Short cross members fill the 300 mm gap between a deck joist, 60 mm deep, and the deck's side edge, 40 mm deep. Their tops are flush under the walking plate. Three of the five in a deck also carry a joint pad, 130 mm wide and 350 mm long, welded beneath them with its centre 110 mm from the joist's face. Two legs act on that pad through overhung joints, whose centres lie 105 mm nearer the joist than the pad's centre, only 5 mm from the joist's face; allow for one leg's full 15.9 kN, up or down, on a single member. The pad must lie level with the joist's underside. The load reverses with every swing of the ride. Quantity: 100 a year, welded and painted.

Flush top and bottom faces fix the depth at 60 mm, so strength has to come from width and wall. I take S235 box tube, 80 × 60 × 4 mm, laid flat and sawn square at 300 mm.

The leg's force acts 5 mm from the joist's face and 295 mm from the side edge, so the joist bears 15.9 × 295/300 = 15.6 kN. The force enters the member through the pad, though, and brings the joint's overhang with it: taken at the pad's centre, the moment is 15.6 × 110 = 1,720 N m. On a modulus of 19,100 mm³ that is 90 MPa. The side edge is shallower and may yield a little; if it gave no support at all, the member would see 15.9 × 105 = 1,670 N m and 87 MPa at the pad, and only 80 N m at the joist's end. Low stress matters here because the load reverses and the joints are welded.

The 80 mm width also gives the pad a broad seat with room for weld along both sides. No holes are needed.

CAD program (build123d, mm):

```python
"""Right noggin."""

import math
from build123d import *

TRAY_W = 2000
TRAY_L = 2300
TRAY_CORNER = 145
WALL_T = 3
BASE_TUBE = (40, 80, 5)  # wide, high, wall
LONG_BEAM_X = -610
CROSS_BEAM_Y = 600
STUB_X = (300, 620)
EARTH_SCREW = 5
BEAM_EARTH_X = 180
FRAME_W, FRAME_L = TRAY_W - 2 * WALL_T, TRAY_L - 2 * WALL_T
BEAM_W = BASE_TUBE[0]
INNER_X, INNER_Y = FRAME_W / 2 - BEAM_W, FRAME_L / 2 - BEAM_W
MAIN_DUCT_Y = (-1000, 1100)
LEFT_DUCT_X, RIGHT_DUCT_X = (-620, -25), (45, 285)
DUCT_SCREW_IN = 40
DECK_W = 1780
DECK_L = 2480
DECK_CORNER = 100
DECK_SCREW = 6
EDGE_TUBE = (80, 40, 6)  # the wall gives a deck screw one diameter of thread
JOIST_TUBE, NOGGIN_TUBE = (80, 60, 6), (80, 60, 4)  # laid flat behind the shallow edge; they carry the upper pads
HEADER_TUBE = (40, 60, 4)
STUB_TUBE = (40, 40, 4)
JOIST_X = (-330, 70, 470)
HEADER_Y = 1060
SEAM_SCREW_Y = 30
JOIST_W, HEADER_W = JOIST_TUBE[0], HEADER_TUBE[0]
DECK_INNER_X, DECK_INNER_Y = DECK_W / 2 - EDGE_TUBE[0], DECK_L / 2 - EDGE_TUBE[0]
POST_INSET, POST_PITCH = 45, 400
LATCH_POST_X, HINGE_POST_X, FRONT_POST_X = -660, 20, 630
FOOT_BOLT = 18
SIDE_POST_Y = [(k - 2.5) * POST_PITCH for k in range(6)]
REAR_POST_X = [(k - 1.5) * POST_PITCH for k in range(4)]
BENCH_TUBE = (40, 40, 3)
BENCH_H, BENCH_Y, BENCH_PITCH = 385, -240, 780
TAB_T = 6
TAB_REACH = 45
SEAT_SCREW_X = 170
BENCH_X = (JOIST_X[1] - TAB_REACH, JOIST_X[2] + TAB_REACH)
BENCH_SPAN = BENCH_X[1] - BENCH_X[0]
BENCH_LEG_Y = [BENCH_Y + k * BENCH_PITCH for k in (-1, 0, 1)]
JOIST_SCREW_Y = sorted([*BENCH_LEG_Y, -SEAM_SCREW_Y, SEAM_SCREW_Y, -BENCH_LEG_Y[0]])
STATIONS = (-60, 60, 180)
METRIC = {4: (0.7, 3.3, 4.5), 5: (0.8, 4.2, 5.5), 6: (1, 5, 6.6), 8: (1.25, 6.8, 9), 10: (1.5, 8.5, 11)}


def square(side):
    return [(sx * side / 2, sy * side / 2) for sx, sy in ((1, 1), (-1, 1), (-1, -1), (1, -1))]


MITRED, SQUARE_CUT = (22.5, -22.5), (0, 0)
MITRE_LOSS = math.tan(math.radians(MITRED[0]))
MAIN_DUCT_SCREW_Y = [MAIN_DUCT_Y[0] + DUCT_SCREW_IN, -CROSS_BEAM_Y / 2, CROSS_BEAM_Y / 2, MAIN_DUCT_Y[1] - DUCT_SCREW_IN]
LEFT_DUCT_SCREW_X = [LEFT_DUCT_X[0] + 2 * DUCT_SCREW_IN, LEFT_DUCT_X[1] - DUCT_SCREW_IN]
RIGHT_DUCT_SCREW_X = [RIGHT_DUCT_X[0] + DUCT_SCREW_IN, RIGHT_DUCT_X[1] - DUCT_SCREW_IN]
LEFT_BAY, RIGHT_BAY = (LONG_BEAM_X + BEAM_W / 2, -BEAM_W / 2), (BEAM_W / 2, INNER_X)
SIDE_BAY, STUB_BAY = (-INNER_X, LONG_BEAM_X - BEAM_W / 2), (CROSS_BEAM_Y + BEAM_W / 2, INNER_Y)
DECK_BAYS = list(zip([-DECK_INNER_X] + [x + JOIST_W / 2 for x in JOIST_X], [x - JOIST_W / 2 for x in JOIST_X] + [DECK_INNER_X]))
DECK_STUB_BAY = (HEADER_Y + HEADER_W / 2, DECK_INNER_Y)
PAD_BEAM_SKEW = 90 + STATIONS[0]


def span(bay):
    return bay[1] - bay[0]


def middle(bay):
    return (bay[0] + bay[1]) / 2


def tube(section, length, mitres=SQUARE_CUT, tapped=(), size=DECK_SCREW, through=()):
    """A length of box tube along x: its cuts, the threads in its top wall and the holes through both walls."""
    return dict(section=section, length=length, mitres=mitres, tapped=list(tapped), size=size, through=list(through))


def foot_threads(places):
    return [(x + dx, POST_INSET - EDGE_TUBE[0] / 2 + dy) for x in places for dx, dy in square(2 * FOOT_BOLT)]


TUBES = {
    "base end beam": tube(BASE_TUBE, FRAME_W - 2 * TRAY_CORNER - BEAM_W * MITRE_LOSS, MITRED, [(BEAM_EARTH_X, 0)], EARTH_SCREW),
    "base side beam": tube(BASE_TUBE, FRAME_L - 2 * TRAY_CORNER - BEAM_W * MITRE_LOSS, MITRED),
    "base corner beam": tube(BASE_TUBE, TRAY_CORNER * math.sqrt(2) - BEAM_W * MITRE_LOSS, MITRED),
    "long beam": tube(BASE_TUBE, 2 * INNER_Y),
    "centre beam": tube(BASE_TUBE, 2 * INNER_Y, tapped=[(y, 0) for y in MAIN_DUCT_SCREW_Y], size=4),
    "left cross beam": tube(BASE_TUBE, span(LEFT_BAY)),
    "left duct beam": tube(BASE_TUBE, span(LEFT_BAY), tapped=[(x - middle(LEFT_BAY), 0) for x in LEFT_DUCT_SCREW_X], size=4),
    "right cross beam": tube(BASE_TUBE, span(RIGHT_BAY)),
    "right duct beam": tube(BASE_TUBE, span(RIGHT_BAY), tapped=[(x - middle(RIGHT_BAY), 0) for x in RIGHT_DUCT_SCREW_X], size=4),
    "side stub": tube(BASE_TUBE, span(SIDE_BAY)),
    "end stub": tube(BASE_TUBE, span(STUB_BAY)),
    "pad beam": tube(BASE_TUBE, (span(STUB_X) - BEAM_W) / math.cos(math.radians(PAD_BEAM_SKEW)), (PAD_BEAM_SKEW, PAD_BEAM_SKEW)),
    "deck front edge": tube(EDGE_TUBE, DECK_W - 2 * DECK_CORNER - EDGE_TUBE[0] * MITRE_LOSS, MITRED, foot_threads((LATCH_POST_X, HINGE_POST_X, FRONT_POST_X))),
    "deck rear edge": tube(EDGE_TUBE, DECK_W - 2 * DECK_CORNER - EDGE_TUBE[0] * MITRE_LOSS, MITRED, foot_threads(REAR_POST_X)),
    "deck side edge": tube(EDGE_TUBE, DECK_L - 2 * DECK_CORNER - EDGE_TUBE[0] * MITRE_LOSS, MITRED, foot_threads(SIDE_POST_Y)),
    "deck corner edge": tube(EDGE_TUBE, DECK_CORNER * math.sqrt(2) - EDGE_TUBE[0] * MITRE_LOSS, MITRED),
    "deck header": tube(HEADER_TUBE, 2 * DECK_INNER_X),
    "deck joist": tube(JOIST_TUBE, 2 * HEADER_Y - HEADER_W, tapped=[(y, 0) for y in JOIST_SCREW_Y]),
    "left noggin": tube(NOGGIN_TUBE, span(DECK_BAYS[0])),
    "middle noggin": tube(NOGGIN_TUBE, span(DECK_BAYS[1])),
    "right noggin": tube(NOGGIN_TUBE, span(DECK_BAYS[3])),
    "deck stub": tube(STUB_TUBE, span(DECK_STUB_BAY)),
    "bench leg": tube(BENCH_TUBE, BENCH_H - BENCH_TUBE[0] / 2 - TAB_T, (0, -45)),
    "bench cross tube": tube(BENCH_TUBE, BENCH_SPAN, (45, -45), size=4, through=(-SEAT_SCREW_X, SEAT_SCREW_X)),
    "bench long tube": tube(BENCH_TUBE, BENCH_PITCH - BENCH_TUBE[0]),
}
TUBE_CORNER = 1.5  # outside radius in walls, EN 10210


def box_tube(section, length, mitres, tapped, size, through):
    wide, high, wall = section
    with BuildPart() as part:
        with BuildSketch(Plane.YZ):
            RectangleRounded(wide, high, TUBE_CORNER * wall)
            RectangleRounded(wide - 2 * wall, high - 2 * wall, (TUBE_CORNER - 1) * wall, mode=Mode.SUBTRACT)
        extrude(amount=length / 2 + wide, both=True)
        for end, mitre in zip((-1, 1), mitres):
            split(bisect_by=Plane((end * length / 2, 0, 0), z_dir=(-end, end * math.tan(math.radians(mitre)), 0)))
        if tapped:
            with Locations(*[(x, y, high / 2) for x, y in tapped]):
                Hole(size / 2, wall + 1)
        if through:
            with Locations(*[Location((x, 0, 0), (90, 0, 0)) for x in through]):
                Hole(METRIC[size][2] / 2)
    return part.part


result = box_tube(**TUBES['right noggin'])
```
